- Carries a wooden pusher propeller behind a two-stroke engine, clear of the cowl.
- Datum: the engine's hub face, 42 mm across. The propeller's front face lies 99 mm aft of it.
- Engine side: pilot 9.97 mm across and 10 mm long, and four M5 threads, 11 mm deep, on a 29 mm circle.
- Propeller side: hub 22 mm thick with a 10 mm bore, closed behind by a clamping plate. Four M5 screws on a 29 mm circle reach 13 mm past the hub's front face.
- Load: 5 N·m rated and 5.6 N·m peak at 8,500 rpm, averaged over a turn, with two-stroke pulses on top.
- Both joints must open with a hex key.
- 20 a year.

Both ends use the same 29 mm bolt circle, so I turn the two patterns 45° apart and let them share one solid bar. It is 7075-T6, 42 mm across like the hub face, and strong enough to hold M5 threads without inserts.

At the engine end a 10 mm socket, 12 mm deep, takes the pilot. The four engine screws sit at the bottom of 9.5 mm wells drilled from the far end. They leave a 22 mm web, so an M5 × 30 enters the crank by 8 of its 11 mm.

The propeller's threads are 16 mm deep, which leaves 3 mm beyond the screws. A 9.95 mm spigot centres the propeller; at 15 mm long it stays clear of the plate that closes the 22 mm bore. Turning the faces and pilots keeps them true at 8,500 rpm.

CAD program (OpenSCAD, mm):

```openscad
// Propeller extension.

$fn = 96;

CLEAR_5 = 5.5;  // clearance hole for an M5 screw
WEDGE_SEAT = 10;
MOUNT_SIZE = 20;
ENGINE_LENGTH = 160;
PROP_REACH = 300;
PROP_HUB = 22;
PROP_PILOT = 10;
PROP_BOLT_R = 14.5;
EXTENSION = PROP_REACH - WEDGE_SEAT - MOUNT_SIZE - ENGINE_LENGTH - PROP_HUB / 2;
eps = 0.01;

module circle_of(radius, count, first = 0) {
    for (k = [0 : count - 1])
        rotate(first + 360 * k / count)
            translate([radius, 0, 0])
                children();
}

// A bore with a lead-in at its mouth.
module socket(d, depth, lead = 0.5) {
    translate([0, 0, -eps])
        cylinder(d = d, h = depth + eps);
    translate([0, 0, -eps])
        cylinder(r1 = d / 2 + lead + eps, r2 = d / 2, h = lead + eps);
}

// A round piece about z from its outside, as [diameter, z] rising.
module turned(outside) {
    rotate_extrude()
        polygon([
            [0, outside[0][1]],
            for (p = outside) [p[0] / 2, p[1]],
            [0, outside[len(outside) - 1][1]]
        ]);
}

EXTENSION_WEB = 22;
EXTENSION_THREAD = 16;
PROP_EXTENSION = [
    [41, 0],
    [42, 0.5],
    [42, EXTENSION - 0.5],
    [41, EXTENSION],
    [PROP_PILOT - 0.05, EXTENSION],
    [PROP_PILOT - 0.05, EXTENSION + 14.5],
    [PROP_PILOT - 1, EXTENSION + 15]
];

difference() {
    turned(PROP_EXTENSION);

    socket(PROP_PILOT, 12);

    // extension bolts
    circle_of(PROP_BOLT_R, 4) {
        translate([0, 0, -eps])
            cylinder(d = CLEAR_5, h = EXTENSION);
        translate([0, 0, EXTENSION_WEB])
            cylinder(d = 9.5, h = EXTENSION);
    }

    // prop bolts
    circle_of(PROP_BOLT_R, 4, 45)
        translate([0, 0, EXTENSION - EXTENSION_THREAD])
            cylinder(d = 5, h = EXTENSION_THREAD + eps);
}
```
